A measuring machine changes its own styluses. It slides each one sideways into a holder on a rack, lets go, and fetches another.

Datum: the middle line of the rack's rail, with x outward.

- Rail: 80 wide and flat on top, with two M6 threads at x ±22. The next holder's centre is 240 away.
- Parked stylus: upright axis at x 210. Two 44 mm flanges, 12.2 apart, with a neck between them that is 19.8 wide across two flats and round toward the rail.
- One flat has a conical dimple, 3.4 wide, at half height.
- Styluses weigh up to 1 kg. They must not turn, and must stay in when brushed against, yet come out with a pull of some 10 to 20 N.
- Position must repeat, at 20 °C.
- Five per machine, 60 a year.

The flanges give the thickness: 12 mm slides between them with 0.2 to spare, and the stylus hangs by its upper flange. A slot 20 wide and 40 deep takes the neck, whose flats keep it from turning. The slot's end is rounded at 9 mm in the corners to suit the neck's round side, and its mouth has 4 mm radii to lead the neck in.

To hold the stylus, an M6 thread runs crosswise through one prong at x 210. A bought ball plunger in it snaps into the dimple.

The fork is 280 long and 70 wide, so each prong is 25, enough for the 15 mm plunger. One kilogram at 170 mm from the rail bends it by about 0.02 mm. Two M6 screws fix it. I mill it from 6061-T6 plate, since the slot's width needs a machined fit.

CAD program (CadQuery, mm):

```python
"""Rack fork."""

import cadquery as cq

SIDES = (-1, 1)
PORT_W = 20
RAIL_W = 80
FORK_L = 280
FORK_T = 12
FORK_W = 70

CLEARANCE = {3: 3.4, 4: 4.5, 5: 5.5, 6: 6.6, 8: 9, 10: 11, 12: 13.5, 16: 17.5}

FORK_SCREWS = [(x * 22, 0) for x in SIDES]
FORK_SEAT = FORK_L - RAIL_W / 2 - 30
FORK_DETENT = (FORK_SEAT, PORT_W / 2, FORK_T / 2)

tip = FORK_L - RAIL_W / 2
slot_end = FORK_SEAT - PORT_W / 2

# Plate with rounded outer corners
fork = (
    cq.Workplane("XY", origin=(-RAIL_W / 2, 0, 0))
    .box(FORK_L, FORK_W, FORK_T, centered=(False, True, False))
    .edges("|Z and <X").fillet(5)
    .edges("|Z and >X").fillet(8)
)

# Open slot between the prongs
slot = (
    cq.Workplane("XY", origin=(slot_end, 0, 0))
    .box(tip - slot_end, PORT_W, FORK_T, centered=(False, True, False))
    .edges("|Z and <X").fillet(9)
)
mouth = cq.selectors.BoxSelector(
    (tip - 1, -PORT_W / 2 - 1, -1), (tip + 1, PORT_W / 2 + 1, FORK_T + 1)
)
fork = fork.cut(slot).edges("|Z").edges(mouth).fillet(4)

# Detent bore, from the slot out through one prong
detent = cq.Workplane("XZ", origin=FORK_DETENT).circle(6 / 2).extrude(-30)
fork = fork.cut(detent)

# Screw holes
screws = (
    cq.Workplane("XY", origin=(0, 0, -0.5))
    .pushPoints(FORK_SCREWS)
    .circle(CLEARANCE[6] / 2)
    .extrude(FORK_T + 1)
)
fork = fork.cut(screws)

result = fork
```
